Tooling on a guided air cylinder bolts to this moving plate, which joins one 25 mm piston rod on the centre to two 30 mm guide rods 78 mm to each side, all three with M12 threads in their ends, to take socket screws with heads 18 mm wide and 12 mm high. On the working face, with the piston rod's axis as datum, the tool uses four M12 on 174 x 52 mm and two 6 mm dowels 100 mm apart, and nothing else may stand out of that face; the piston rod pushes with up to 5,027 N, and pulls with 10.4 kN at a rare hard stop, while the tool may hold only at its outer bolts. The rods must be free to find their own line in fixed bushes before they are clamped, the plate has 225 x 105 mm of room, and 3,000 a year work in dusty halls.

With the pull at the middle and the tool held 174 mm apart, the bending moment at the hard stop is 10,400 x 174 / 4 = 452 N m. A 22 mm steel plate, 75 mm wide and weakened by the centre hole, sees about 103 MPa and bends 0.08 mm. Aluminium would bend three times as far.

The thickness also holds the screws: 13 mm of counterbore sinks the 12 mm head, a 3 mm pilot takes the rod's end, and 6 mm stays between them to be clamped.

Pilots are 0.2 mm larger than the rods and screw holes are 13 mm, so the rods settle in their bushes before tightening. One dowel place is a round hole and the other a slot, which forgives pitch error.

The plate is sawn from flat bar, milled from both sides and ground. Nickel plating keeps off rust, with the dowel holes and threads plugged.

The model, in FreeCAD:

```python
"""Tool plate."""

import math
import FreeCAD as App
import Part
from FreeCAD import Vector

PLATE_W, PLATE_D, PLATE_T = 198, 75, 22
GUIDE_D, GUIDE_PITCH = 30, 156
ROD_D = 25
CHAMFER = 0.5  # mouths of bores and edges of the plate
DRILL_POINT = 140
M12 = 12
M12_SINK = 12.6
DOWEL_D, DOWEL_SLOT, DOWEL_PITCH = 6, 7, 100  # H7 hole and slot for ISO 2338 pins
DOWEL_L, DOWEL_SINK = 10, 6.6
PLATE_HOLES = (174, 52)
PLATE_CORNER_R = 1
SEAT_L, SEAT_PLAY = 3, 0.2  # loose pilots, so that the rods align themselves before the bolts are tightened
BOLT_HOLE, BOLT_CBORE_D, BOLT_CBORE_L = 13, 20, 13
GUIDES = [(-GUIDE_PITCH / 2, 0), (GUIDE_PITCH / 2, 0)]


def tan(degrees):
    return math.tan(math.radians(degrees))


def drilled(d, depth):
    """The room of a drilled hole with its point, down from z = 0."""
    point = d / 2 / tan(DRILL_POINT / 2)
    hole = Part.makeCylinder(d / 2, depth, Vector(0, 0, -depth))
    return hole.fuse(Part.makeCone(0, d / 2, point, Vector(0, 0, -depth - point)))


def stepped(d, depth, sink, drill=None, drill_depth=None):
    """The room of a countersunk thread or reamed hole, down from z = 0, with the drilling that runs on under it."""
    sink_l = (sink - d) / 2
    hole = Part.makeCylinder(d / 2, depth - sink_l, Vector(0, 0, -depth))
    hole = hole.fuse(Part.makeCone(d / 2, sink / 2, sink_l, Vector(0, 0, -sink_l)))
    if drill:
        hole = hole.fuse(drilled(drill, drill_depth)).removeSplitter()
    return hole


def dowel_places():
    """A reamed hole at +X and a slot at -X, down from z = 0."""
    r = DOWEL_D / 2
    x = (DOWEL_SLOT - DOWEL_D) / 2
    outline = Part.Wire([
        Part.LineSegment(Vector(-x, -r, 0), Vector(x, -r, 0)).toShape(),
        Part.Arc(Vector(x, -r, 0), Vector(x + r, 0, 0), Vector(x, r, 0)).toShape(),
        Part.LineSegment(Vector(x, r, 0), Vector(-x, r, 0)).toShape(),
        Part.Arc(Vector(-x, r, 0), Vector(-x - r, 0, 0), Vector(-x, -r, 0)).toShape(),
    ])
    slot = Part.Face(outline).extrude(Vector(0, 0, DOWEL_L))
    slot.translate(Vector(-DOWEL_PITCH / 2, 0, -DOWEL_L))
    hole = stepped(DOWEL_D, DOWEL_L, DOWEL_SINK, DOWEL_D - 0.2, DOWEL_L + 0.5)
    hole.translate(Vector(DOWEL_PITCH / 2, 0, 0))
    return [slot, hole]


plate = Part.makeBox(PLATE_W, PLATE_D, PLATE_T, Vector(-PLATE_W / 2, -PLATE_D / 2, 0))
corners = [e for e in plate.Edges if abs(e.CenterOfMass.z - PLATE_T / 2) < 0.01]
plate = plate.makeFillet(PLATE_CORNER_R, corners)
rims = [e for e in plate.Edges if abs(e.CenterOfMass.z - PLATE_T / 2) > PLATE_T / 2 - 0.01]
plate = plate.makeChamfer(CHAMFER, rims)

for places, d in ((GUIDES, GUIDE_D), ([(0, 0)], ROD_D)):
    for x, y in places:
        seat = stepped(d + SEAT_PLAY, SEAT_L, d + SEAT_PLAY + 2 * CHAMFER)
        plate = plate.cut(seat.translated(Vector(x, y, PLATE_T)))

for x in (-PLATE_HOLES[0] / 2, PLATE_HOLES[0] / 2):
    for y in (-PLATE_HOLES[1] / 2, PLATE_HOLES[1] / 2):
        plate = plate.cut(stepped(M12, PLATE_T, M12_SINK).translated(Vector(x, y, PLATE_T)))
        plate = plate.cut(Part.makeCone(M12_SINK / 2, M12 / 2, (M12_SINK - M12) / 2, Vector(x, y, 0)))

# the working face is the underside, z = 0
for x, y in GUIDES + [(0, 0)]:
    plate = plate.cut(Part.makeCylinder(BOLT_CBORE_D / 2, BOLT_CBORE_L, Vector(x, y, 0)))
    plate = plate.cut(Part.makeCylinder(BOLT_HOLE / 2, PLATE_T, Vector(x, y, 0)))
for place in dowel_places():
    place.rotate(Vector(0, 0, 0), Vector(1, 0, 0), 180)
    plate = plate.cut(place)

result = plate.removeSplitter()
Part.show(result)
```
